This tray fixes a 24-module electrical enclosure to the wall and carries its contents. Datum: centre of the back, X across, Y up, Z outward, in mm. 60,000 a year.
- Cover skirt, inside: 263.4 × 321.4 at Z 52, wider toward the wall.
- Cover feet at (±115, ±66, 52), with cups 7.7 wide and 1.5 deep; 3.5 tapping screws.
- Terminal carriers: undersides at Z 52, edges at Y ±160, 3.5 tapping screws at X ±32 and ±120, Y ±151.5.
- Rails: backs at Z 12.1, Y ±66; 3.9 × 9.5 screws at X ±102 through 1 mm steel; 100 N push.
- Wall screws at (±100, ±119), heads 9 × 4, 3 mm adjustment each way; soft plugs 16.5 × 3 seat over them at Z 10.5.
- Glands at both ends, Z 27.5: M32/M20 at X 0, M25/M16 at ±59, M20/M12 at ±97, closed until used.
- Six 32.4 entries behind.
- Glow wire 650 °C.

So many posts, collars and closed entries in one insulating piece call for injection moulding, in ABS V0 for the glow wire. Walls are 2.4 mm with 1 degree of draft, and the rim clears the skirt by 0.3 mm.

Screw posts are 7.4 mm across at the top. They are cored from behind up to 14 mm below it, which leaves walls of about 1.6 mm instead of thick lumps that sink.

Each rail lies on three ribs 1.2 mm thick; the middle one halves its span.

Wall slots are 5 × 11 mm, upright above and level below. Each lies in a collar of 16 mm bore with its floor at Z 3, so a 4 mm head ends at Z 7, under the plug's end at 7.5.

Gland grooves are cut from outside, by a slide at each end. The inner web is 0.6 mm and the outer 0.9 mm, so the small disc breaks out first. The back entries are grooved from inside, by the core.

CAD program (FreeCAD, mm):

```python
"""Base."""

import FreeCAD as App
import Part
from FreeCAD import Vector
from math import radians, tan

SIDES = (-1, 1)
DRAFT = 1
RIB_DRAFT = 0.5
WALL, RIB, WEB, GROOVE = 2.4, 1.2, 0.6, 1  # main wall, rib tip, break-out web and its groove
FIT = 0.3
WIDTH, HEIGHT = 270, 328
ROW_Y = 66
PANEL_Z = 67
SCREW_X = 115
BASE_DEPTH, BASE_R = 52, 2.6
BASE_W, BASE_H = (size - 2 * (WALL + FIT + BASE_DEPTH * tan(radians(DRAFT))) for size in (WIDTH, HEIGHT))
POST_D, POST_PILOT, POST_GRIP, POST_CORE, POST_LEAD = 7.4, 2.6, 14, 4.5, 1
BOSS_D, BOSS_PILOT, BOSS_FLOOR, RAIL_RIB_L = 7.8, 2.9, 1.7, 24
FIXING_X, FIXING_Y, FIXING_W, FIXING_L = 100, 119, 5, 11
COLLAR_D, COLLAR_WALL, COLLAR_Z = 16, 1.5, 10.5  # round each wall screw, for a head of 9 x 4
KNOCKOUTS = ((0, 32.4, 20.4), (59, 25.4, 16.4), (97, 20.4, 12.4))  # x, outer and inner hole, for glands M32 to M12
KNOCKOUT_Z, OUTER_WEB = 27.5, 0.9  # an M32 locknut turns between floor and carrier; the inner disc breaks out first
REAR_X, REAR_Y, REAR_D = 50, 126, 32.4  # cable entries from the wall
GUSSET_YS, GUSSET_H, GUSSET_REACH = (22, 104), 44, 9
RAIL_H = 7.5
RAIL_SCREW_X = 102
SHOULDER = 45  # DIN 43880: a device's shoulder stands 44 before the rail, which leaves 1 behind the panel
RAIL_Z = PANEL_Z - WALL - SHOULDER - RAIL_H
CARRIER_Y = 151.5
CARRIER_SCREW_XS = (32, 120)
X_AXIS, Z_AXIS = Vector(1, 0, 0), Vector(0, 0, 1)
ENDS = [App.Placement(Vector(), App.Rotation(Z_AXIS, turn)) for turn in (0, 180)]
UNDERSIDE = App.Placement(Vector(0, -BASE_H / 2, BASE_DEPTH), App.Rotation(X_AXIS, 90 + DRAFT))
ROWS = [(0, side * ROW_Y) for side in (1, -1)]
QUADRANTS = [(a, b) for b in (1, -1) for a in SIDES]
COVER_SCREWS = [(a * SCREW_X, b * ROW_Y) for a, b in QUADRANTS]
RAIL_SCREWS = [(a * RAIL_SCREW_X, b * ROW_Y) for a, b in QUADRANTS]
CARRIER_SCREWS = [(a * x, b * CARRIER_Y) for a, b in QUADRANTS for x in CARRIER_SCREW_XS]
FIXINGS = [App.Placement(Vector(a * FIXING_X, b * FIXING_Y, 0), App.Rotation(Z_AXIS, 90 if b > 0 else 0))
           for a, b in QUADRANTS]  # upright slots above, level ones below


def block(length, width, z_tip, z_root, draft=RIB_DRAFT, corner=0, edge=0):
    """A drafted block, length x width at z_tip, that widens toward z_root; its corners and its tip's edges may be rounded."""
    rise = abs(z_tip - z_root)
    grow = 2 * rise * tan(radians(draft))
    (z1, grow1), (z2, grow2) = sorted(((z_tip, 0), (z_root, grow)))
    x1, y1 = (length + grow1) / 2, (width + grow1) / 2
    x2, y2 = (length + grow2) / 2, (width + grow2) / 2
    part = Part.makeWedge(-x1, z1, -y1, -y2, -x2, x1, z2, y1, y2, x2).rotated(Vector(), X_AXIS, 90)
    if corner:
        middle = (z_tip + z_root) / 2
        part = part.makeFillet(corner, [e for e in part.Edges if abs(e.CenterOfMass.z - middle) < rise / 4])
    if edge:
        part = part.makeFillet(edge, [e for e in part.Edges if abs(e.CenterOfMass.z - z_tip) < 1e-3])
    return part


def peg(d, z_tip, z_root, draft=RIB_DRAFT):
    """A drafted round, d across at z_tip, that widens toward z_root."""
    rise = abs(z_tip - z_root)
    cone = Part.makeCone(d / 2 + rise * tan(radians(draft)), d / 2, rise, Vector(0, 0, z_root), Vector(0, 0, z_tip - z_root))
    return cone.rotated(Vector(), Z_AXIS, 90)  # the seam lies where a web or rib joins


def spread(shape, places):
    """Copies of a shape at (x, y) places; those in the lower half are turned to face the lower wall."""
    return [shape.rotated(Vector(), Z_AXIS, 180 if y < 0 else 0).translated(Vector(x, y, 0)) for x, y in places]


def tray(inset):
    """The base as a solid, inset from its outside: 0 is its outside, WALL the room in it."""
    less, corner = 2 * (inset + (BASE_DEPTH - inset) * tan(radians(DRAFT))), BASE_R - inset / 2
    return block(BASE_W - less, BASE_H - less, inset, BASE_DEPTH, DRAFT, corner, corner - FIT)


def gusset():
    """A triangular rib that reaches along +X from a wall at x = 0."""
    points = [(-WALL / 2, 0), (GUSSET_REACH, 0), (1, GUSSET_H), (-WALL / 2, GUSSET_H), (-WALL / 2, 0)]
    profile = Part.Face(Part.makePolygon([Vector(x, -WALL, z) for x, z in points]))
    return block(4 * GUSSET_REACH, RIB, GUSSET_H, WALL / 2).common(profile.extrude(Vector(0, 2 * WALL, 0)))


def ring_groove(d, depth):
    """A break-out groove about Z, sunk from z = 0; what breaks out leaves a hole of d."""
    points = [(d / 2 - GROOVE, -depth), (d / 2, -depth), (d / 2 + FIT, 1), (d / 2 - GROOVE - FIT, 1), (d / 2 - GROOVE, -depth)]
    profile = Part.Face(Part.makePolygon([Vector(x, 0, z) for x, z in points]))
    return profile.revolve(Vector(), Z_AXIS, 360)


def slot(length, width, height):
    """An upright slot hole along X, centred on Z."""
    x, r = (length - width) / 2, width / 2
    outline = Part.Wire([
        Part.LineSegment(Vector(-x, -r, 0), Vector(x, -r, 0)).toShape(),
        Part.Arc(Vector(x, -r, 0), Vector(x + r, 0, 0), Vector(x, r, 0)).toShape(),
        Part.LineSegment(Vector(x, r, 0), Vector(-x, r, 0)).toShape(),
        Part.Arc(Vector(-x, r, 0), Vector(-x - r, 0, 0), Vector(-x, -r, 0)).toShape(),
    ])
    return Part.Face(outline).extrude(Vector(0, 0, height))


def gland_knockouts():
    """The grooves of the concentric knockouts in the base's lower and upper wall."""
    grooves = []
    for end in ENDS:
        for x, outer, inner in KNOCKOUTS:
            for place in {-x, x}:
                spot = end * UNDERSIDE * App.Placement(Vector(place, KNOCKOUT_Z - BASE_DEPTH, 0), App.Rotation())
                for d, web in ((outer, OUTER_WEB), (inner, WEB)):
                    grooves.append(ring_groove(d, WALL - web).transformed(spot.toMatrix()))
    return grooves


side_x, end_y, sunk, core_z = BASE_W / 2 - WALL, BASE_H / 2 - WALL, WALL / 2, BASE_DEPTH - POST_GRIP
base = tray(0).cut(tray(WALL))

# Posts for the cover and the carriers, cored from behind; the carriers' join the end walls by a hollow web
posts = COVER_SCREWS + CARRIER_SCREWS
cover_webs = [(a * (SCREW_X + side_x) / 2, b * ROW_Y) for a, b in QUADRANTS]
carrier_webs = [(a * x, b * (CARRIER_Y + end_y) / 2) for a, b in QUADRANTS for x in CARRIER_SCREW_XS]
base = base.fuse(
    spread(block(side_x - SCREW_X + 1, RIB, GUSSET_H, sunk), cover_webs)
    + spread(peg(POST_D, BASE_DEPTH, sunk), posts)
    + spread(block(RIB, end_y - CARRIER_Y + 1, BASE_DEPTH, core_z), carrier_webs)
    + spread(block(POST_D - FIT, end_y - CARRIER_Y, core_z + RIB, sunk), carrier_webs)
).removeSplitter()
base = base.cut(spread(block(POST_CORE - FIT, end_y - CARRIER_Y - WALL, core_z, 0), carrier_webs))
base = base.cut(spread(peg(POST_CORE, core_z, 0), posts))
base = base.cut(spread(peg(POST_PILOT, core_z, BASE_DEPTH), posts))
base = base.cut(spread(peg(POST_PILOT, BASE_DEPTH - POST_LEAD, BASE_DEPTH, 30), posts))

# Rail bosses, and the ribs that the rails lie on
base = base.fuse(
    spread(block(RIB, RAIL_RIB_L, RAIL_Z, sunk), RAIL_SCREWS + ROWS)
    + spread(peg(BOSS_D, RAIL_Z, sunk), RAIL_SCREWS)
).removeSplitter()
base = base.cut(spread(peg(BOSS_PILOT, BOSS_FLOOR, RAIL_Z), RAIL_SCREWS))

# Gussets along the sides
gussets = [gusset().translated(Vector(-side_x, side * y, 0)) for y in GUSSET_YS for side in SIDES]
base = base.fuse(gussets + [rib.rotated(Vector(), Z_AXIS, 180) for rib in gussets])

# Slotted wall fixings, each in a collar for its cap
collar = peg(COLLAR_D + 2 * COLLAR_WALL, COLLAR_Z, sunk)
recess = peg(COLLAR_D, WALL + WEB, COLLAR_Z)
hole = slot(FIXING_L, FIXING_W, WALL + WEB)
base = base.fuse([collar.transformed(fixing.toMatrix()) for fixing in FIXINGS]).removeSplitter()
base = base.cut([recess.transformed(fixing.toMatrix()) for fixing in FIXINGS])
base = base.cut([hole.transformed(fixing.toMatrix()) for fixing in FIXINGS])

# Knockouts
rear_groove = ring_groove(REAR_D, WALL - WEB).translated(Vector(0, 0, WALL))
base = base.cut(spread(rear_groove, [(a * REAR_X, b * REAR_Y) for a in SIDES for b in (-1, 0, 1)]))
base = base.cut(gland_knockouts())

result = base.removeSplitter()
Part.show(result)
```
